Six ultrasonic discs in a basin's floor throw up fountains of disinfectant. Air from a blower has to pick up the mist there and carry it into a pipe above. This part guides both and keeps the splashes together.

- Datum: the basin's floor, on the pipe's axis.
- Discs: on a 28 mm radius, 60 degrees apart. Bosses round them reach a radius of 41 mm and a height of 9 mm.
- Pipe: 80 mm outside and 74 mm inside, its lower end 66 mm up. The tank round it is 68 mm up.
- Liquid: normally 32 mm deep, and it must flow freely to the discs.
- Air arrives outside the part through an opening of about 20 x 30 mm.
- Neighbours in the basin leave a radius of 61 mm free.
- It must lift out by hand for cleaning once the tank is off.
- 200 a year, for at least three years.

Fountains must rise freely while air and liquid come in from the side, so the part is an open chimney with slots. It narrows from a radius of 54 mm at the foot, clear of the bosses, to 44.5 mm at the mouth. At 66 mm high it ends level with the pipe, and the tank 2 mm above keeps it from floating off. It needs no fastening and lifts out.

A plain cone has nothing to centre it. Its foot can slide at least 7 mm before it meets a neighbour. The mouth's inner edge then stands 1.3 mm inside the pipe's bore on one side, and on the other it leaves a gap of 9.7 mm beside the pipe, where splashes get out. So three pairs of fins, 120 degrees apart, reach in from the wall to a radius of 37 mm, and each pair stands astride one of the outer bosses. These are 8 mm across, on that same radius and midway between the discs. The fins of a pair are 9 mm apart, which leaves 0.5 mm on either side of the boss. That keeps the part within 0.8 mm of the axis, and the gap beside the pipe between 1.9 and 3.5 mm. The bosses are higher than the 2 mm that the part can lift, so it stays centred.

It goes down in six positions, a sixth of a turn apart. In any other, its fins stand on the bosses or on the rims round the discs, 9 mm up, and the tank doesn't seat.

Six slots, 15 mm wide at the floor, rise to 50 mm. Liquid enters below and air through the 18 mm above the surface. There they give about 1,300 mm² together, against 580 mm² at the air's inlet, so they don't throttle the blower.

PP withstands the disinfectant, and 600 pieces over three years justify a small mould. The cone is its own draft. The slots open at the foot and taper upward, so core and cavity form them without slides. The fins thicken upward and run to the mouth, as short ones at the foot would lock the core in. Their tops slope down toward the axis to clear the pipe, and a shallow plug on the cavity's side forms them through the mouth. The wall is 1.8 mm, as it carries no load.

The model, in CadQuery:

```python
"""Mist baffle. An open chimney round the discs, whose fountains rise freely into the riser; liquid and air enter through its slots."""

from math import radians, tan
import cadquery as cq

DRAFT = 1
DISCS = 6
BAFFLE_R, BAFFLE_MOUTH, BAFFLE_H, BAFFLE_FOOT, BAFFLE_WALL, AIR_SLOT = 54, 44.5, 66, 2, 1.8, (15, 50)
FIN_ANGLES, FIN_REACH, FIN_GAP, FIN_T, FIN_DIP = (30, 150, 270), 37, 9, 1, 12  # each pair of fins stands astride a boss, 8 across, on the basin's floor


def turned(profile):
    """The half section of a round piece, from (radius, z)."""
    return cq.Workplane("XZ").polyline(profile).close()


def baffle_body(wall=0):
    return turned([(0, 0), (BAFFLE_R - wall, 0), (BAFFLE_R - wall - BAFFLE_FOOT * tan(radians(DRAFT)), BAFFLE_FOOT), (BAFFLE_MOUTH - wall, BAFFLE_H), (0, BAFFLE_H)]).revolve(360, (0, 0, 0), (0, 1, 0))


def baffle_fins():
    """They centre the baffle. They thicken upward to the mouth, so that the core comes out; their tops slope to clear the pipe."""
    height = BAFFLE_H + 1
    growth = 2 * height * tan(radians(DRAFT / 2))
    fin = (
        cq.Workplane("XY")
        .rect(BAFFLE_R - FIN_REACH, FIN_T)
        .workplane(offset=height)
        .rect(BAFFLE_R - FIN_REACH + growth, FIN_T + growth)
        .loft(ruled=True)
        .val()
    )
    places = [
        cq.Location((0, 0, 0), (0, 0, 1), angle) * cq.Location(((BAFFLE_R + FIN_REACH) / 2, side * (FIN_GAP + FIN_T) / 2, 0))
        for angle in FIN_ANGLES
        for side in (-1, 1)
    ]
    slope = turned([(0, BAFFLE_H - FIN_DIP), (FIN_REACH - 1, BAFFLE_H - FIN_DIP), (BAFFLE_MOUTH - BAFFLE_WALL - 0.5, BAFFLE_H), (0, BAFFLE_H)]).revolve(360, (0, 0, 0), (0, 1, 0))
    return (
        cq.Workplane(obj=cq.Compound.makeCompound([fin.moved(place) for place in places]))
        .intersect(baffle_body(BAFFLE_WALL / 2))
        .cut(slope)
    )


air_slots = (
    cq.Workplane("XY")
    .polarArray(BAFFLE_R, 0, 360, DISCS)
    .rect(2 * AIR_SLOT[0], AIR_SLOT[0])
    .extrude(AIR_SLOT[1], taper=2 * DRAFT)
)

result = baffle_body().cut(baffle_body(BAFFLE_WALL)).union(baffle_fins()).cut(air_slots)
```
